- Closes and cushions the open end of a drone's landing skid.
- The skid is a carbon tube, 10 mm outside and 8 mm inside.
- A foam sleeve of 20 mm diameter carries the craft on the ground. It ends 40 mm before the tube's end, and the cap should not touch level ground before it does.
- Loads: knocks on stones at up to 1 m/s, and dragging in and out of a case.
- It must stay on without tools or glue, and be replaceable by hand.
- Mud, sun, and frost to -10 °C.
- 1,200 a year.

The cap has to grip by itself, so I use rubber and make the bore 9.7 mm for a 10 mm tube. It stretches by 3% as it goes on. EPDM stands sun and frost.

The bore is 26 mm deep, for grip against dragging. A solid 4 mm end covers the tube's edge, which would otherwise cut through on stones. Overall the cap is 30 mm long and leaves 14 mm of bare tube to the foam.

Outside it has a collar, a belly 18.6 mm across and a rounded button at the end. The belly is thinner than the foam, so on level ground the foam lands first, by 0.7 mm. The waists between them give fingers a hold. The mould opens across the axis, so these waists are no undercut, and a core forms the bore.

CAD program (CadQuery, mm):

```python
"""End cap."""

import cadquery as cq

SKID_D = 10
END_CAP_PROFILE = [(7.6, 0), (8, 2.5), (7.4, 5), (8.8, 10), (9.3, 15), (8.6, 20), (7, 24.5), (7.8, 27), (7.4, 30)]
END_CAP_DEPTH, SLEEVE_GRIP = 26, 0.3  # caps and foam sleeves are this much under the skid

length, bore = END_CAP_PROFILE[-1][1], (SKID_D - SLEEVE_GRIP) / 2
cap = (
    cq.Workplane("XZ")
    .moveTo(*END_CAP_PROFILE[0])
    .spline(END_CAP_PROFILE[1:3], includeCurrent=True)  # collar
    .spline(END_CAP_PROFILE[3:7], includeCurrent=True)  # belly
    .spline(END_CAP_PROFILE[7:9], includeCurrent=True)  # button
    .lineTo(0, length)
    .lineTo(0, END_CAP_DEPTH)
    .lineTo(bore, END_CAP_DEPTH)
    .lineTo(bore, 0)
    .close()
    .revolve(360, (0, 0), (0, 1))
)

result = cap
```
